This is the grip by which a user turns the screw of a shoe stretcher, normally with 0.5 N·m and at worst with 3 N·m. It sits on the end of a 7.2 mm stainless rod that reaches 37.25 mm into it from its front face and is knurled over the last 20 mm. A wheel on the same axis, 33 mm across, can run back until the floor of its recess, 16 mm wide and 8 mm deep, stops against that front face. Hands may be damp, and 30,000 are needed a year.

At 3 N·m a plain knob would slip in a damp hand, so I make a T with a 50 mm span. Fingers 20 mm out then push with 75 N on each arm. It is polypropylene, moulded straight over the rod, which saves a fastening. The knurl carries 3 N·m / 3.6 mm = 830 N over about 450 mm², or 1.8 MPa.

The hub is 14.5 mm at its front and grows to 15.5 mm over 30 mm, which is draft for a mould that parts along the rod. It is still under 15 mm where the wheel's recess ends, so it enters freely. The rod's end is covered by 3.75 mm of plastic.

The bar narrows from 16 mm at the middle to 8 mm at the tips. Two pockets in each arm, cored from behind, keep the thick middle from sinking as it cools.

The model, in CadQuery:

```python
"""Handle."""

from math import cos, radians, sin
import cadquery as cq

PITCH = 1.25
SHANK_D = 7.2
ROD_L = 230.5
DRAFT = 1
WEDGE_SHUT = -43
ADVANCE = 5 * PITCH
BAR_ROWS = [(0, 8, 24.5, 41), (6, 7.5, 25.5, 40.5), (15, 6, 28.5, 39.5), (25, 4, 31.5, 38)]
BAR_WIDEST, BAR_FULLNESS, BAR_EDGE = 34.5, 4, 1.5
HANDLE_AT = 145
HUB_D = 14.5
HUB_ROOT_D = 15.5
HUB_L = 30
HUB_EDGE = 1
NOTCH_R = 5
NOTCH_DEPTH = 2.5
HANDLE_POCKETS = [(8.5, 8.5, 5.5, 29), (17, 6, 6.5, 32)]  # cored from behind: place, width, length and floor
THRUST_WASHER = (10, 5.3, 1)
WEDGE_AT = WEDGE_SHUT - ADVANCE
SHOULDER_AT = WEDGE_AT + THRUST_WASHER[2]


def section(at, half, low, high, mid, above, below):
    """A smooth outline, widest at mid. Fullness 2 is an ellipse, 5 nearly square."""
    points = []
    for angle in range(0, 360, 3):
        across, up = sin(radians(angle)), -cos(radians(angle))
        n, rise = (above, high - mid) if up > 0 else (below, mid - low)
        r = (abs(across) ** n + abs(up) ** n) ** (-1 / n)
        points.append(cq.Vector(half * r * across, mid + rise * r * up, 0))
    outline = cq.Edge.makeSpline(points, periodic=True)
    return (
        cq.Workplane("XZ", origin=(0, -at, 0))
        .spline(
            [outline.positionAt(k / 24) for k in range(24)],
            periodic=True,
            parameters=list(range(25)),
            makeWire=True,
        )
        .val()
    )


def handle_pockets():
    pockets = cq.Workplane("XY")
    for at, width, length, floor in HANDLE_POCKETS:
        for y in (at, -at):
            pocket = (
                cq.Workplane("XY", origin=(0, y, floor))
                .sketch()
                .rect(width, length)
                .vertices()
                .fillet(BAR_EDGE)
                .finalize()
                .extrude(HUB_D, taper=-DRAFT)
            )
            pockets = pockets.add(pocket)
    return pockets.vals()


def handle_moulding():
    """The origin is the hub's end."""
    rows = [(-at, *row) for at, *row in BAR_ROWS[:0:-1]] + BAR_ROWS
    bar = cq.Solid.makeLoft([section(*row, BAR_WIDEST, BAR_FULLNESS, BAR_FULLNESS) for row in rows])
    handle = (
        cq.Workplane(obj=bar)
        .faces("|Y")
        .edges()
        .fillet(BAR_EDGE)
        .union(cq.Solid.makeCone(HUB_D / 2, HUB_ROOT_D / 2, HUB_L))
    )
    # where the hub meets the bar
    handle = handle.edges(cq.selectors.BoxSelector((-9, -9, 24), (9, 9, HUB_L))).fillet(HUB_EDGE)
    handle = handle.faces("<Z").edges().fillet(HUB_EDGE)

    notch = (
        cq.Workplane("YZ", origin=(0, 0, NOTCH_DEPTH - NOTCH_R))
        .circle(NOTCH_R)
        .extrude(HUB_D, taper=-DRAFT)
    )
    handle = handle.cut(notch).cut(notch.mirror("YZ"))
    for pocket in handle_pockets():
        handle = handle.cut(cq.Workplane(obj=pocket))
    return handle


shank = cq.Workplane("XY").circle(SHANK_D / 2).extrude(SHOULDER_AT + ROD_L - HANDLE_AT)
handle = handle_moulding().cut(shank)

result = handle
```
